A wooden push truck needs a fender over its right front wheel that runs back into a step beside the cab. Measure from the floor under the front axle. The wheel is 42 mm across, centred 21 mm up, with 0.4 mm of radial play; the next wheel's tyre starts 97 mm behind. The fender is glued to the body's flat side, where two 6 mm pins stand out 7 mm, at 60 mm behind and 23 up, and at 28 ahead and 41 up. The nose ends 37 mm ahead, and a bumper crosses it there from 26 to 37 mm up, reaching 11 mm out from the body's side. A door stands on the step, 31 mm up, from 64.5 to 38.2 mm behind; from there its lower edge climbs forward at 41° out of a 6 mm corner. A child may press on the step with 110 N. We make 2,000 trucks a year.

The door and the bumper fix the step's height, the 41° slope and the front face, so the free choices are the arch, the ends and the thickness. I rout it from 11 mm oak, which brings its outer face level with the bumper's end. The grain runs along the step.

The arch has a 24 mm radius about the axle. That leaves 3 mm round the tyre, or 2.6 mm with the wheel's play taken up, and at least 8 mm of wood above it. The step is 16.5 mm deep and ends 85 mm behind the axle, 12 mm short of the next tyre.

The pin holes are 7.5 mm deep. This gives glue 0.5 mm of room under each pin and leaves 3.5 mm of wood outside. The inner face stays flat to its edges for glue, and only the outer edges are rounded, to 1.5 mm.

The part in FreeCAD (millimetres):

```python
"""Right fender, lying on its inner face: x runs forward from the front axle, y up from the floor, z out from the body's side."""

import math
import FreeCAD as App
import Part
from FreeCAD import Vector

WHEEL_D = 42
AXLE_Z = WHEEL_D / 2
AXLE_X = (39, 90, 208)
NOSE_X = 245
CHIN_Z = 26
DOWEL_D = 6
FENDER_DOWEL_IN = 7
GLUE_ROOM = 0.5  # under the end of a pin in a blind hole
FENDER_T, FENDER_EDGE = 11, 1.5
STEP_LOW, STEP_Z, STEP_END, WING_Z, WING_SLOPE = 14.5, 31, -38, 54, 41
ARCH_R, ARCH_SLOPE = 24, 58
FENDER_FRONT = NOSE_X - AXLE_X[2]
WING_X = STEP_END + (WING_Z - STEP_Z) / math.tan(math.radians(WING_SLOPE))
ARCH_PEAK = AXLE_Z + ARCH_R / math.cos(math.radians(ARCH_SLOPE))
ARCH_RUN = 1 / math.tan(math.radians(ARCH_SLOPE))
FENDER = [(-85, STEP_LOW, 3), ((STEP_LOW - ARCH_PEAK) * ARCH_RUN, STEP_LOW, 2), (0, ARCH_PEAK, ARCH_R),
          ((ARCH_PEAK - CHIN_Z) * ARCH_RUN, CHIN_Z, 4), (FENDER_FRONT, CHIN_Z, 2), (FENDER_FRONT, 47.5, 11),
          (20, WING_Z, 55), (WING_X, WING_Z, 30), (STEP_END, STEP_Z, 6), (-85, STEP_Z, 5)]
FENDER_DOWELS = [(-60, 23), (28, 41)]


def rounded(corners):
    """A face inside a polygon that has a radius at each corner."""
    points = [Vector(x, y, 0) for x, y, radius in corners]
    arcs = []
    for i, point in enumerate(points):
        radius = corners[i][2]
        back = (points[i - 1] - point).normalize()
        ahead = (points[(i + 1) % len(points)] - point).normalize()
        half = back.getAngle(ahead) / 2
        reach = radius / math.tan(half)
        middle = point + (back + ahead).normalize() * (radius / math.sin(half) - radius)
        arcs.append((point + back * reach, middle, point + ahead * reach))
    edges = []
    for i, (start, middle, end) in enumerate(arcs):
        edges.append(Part.LineSegment(arcs[i - 1][2], start).toShape())
        edges.append(Part.Arc(start, middle, end).toShape())
    return Part.Face(Part.Wire(edges))


dowel_holes = [
    Part.makeCylinder(DOWEL_D / 2, FENDER_DOWEL_IN + GLUE_ROOM, Vector(x, y, 0))
    for x, y in FENDER_DOWELS
]

fender = rounded(FENDER).extrude(Vector(0, 0, FENDER_T))
outer_edges = [edge for edge in fender.Edges if edge.BoundBox.ZMin > FENDER_T / 2]
fender = fender.makeFillet(FENDER_EDGE, outer_edges)
for hole in dowel_holes:
    fender = fender.cut(hole)

result = fender
Part.show(result)
```
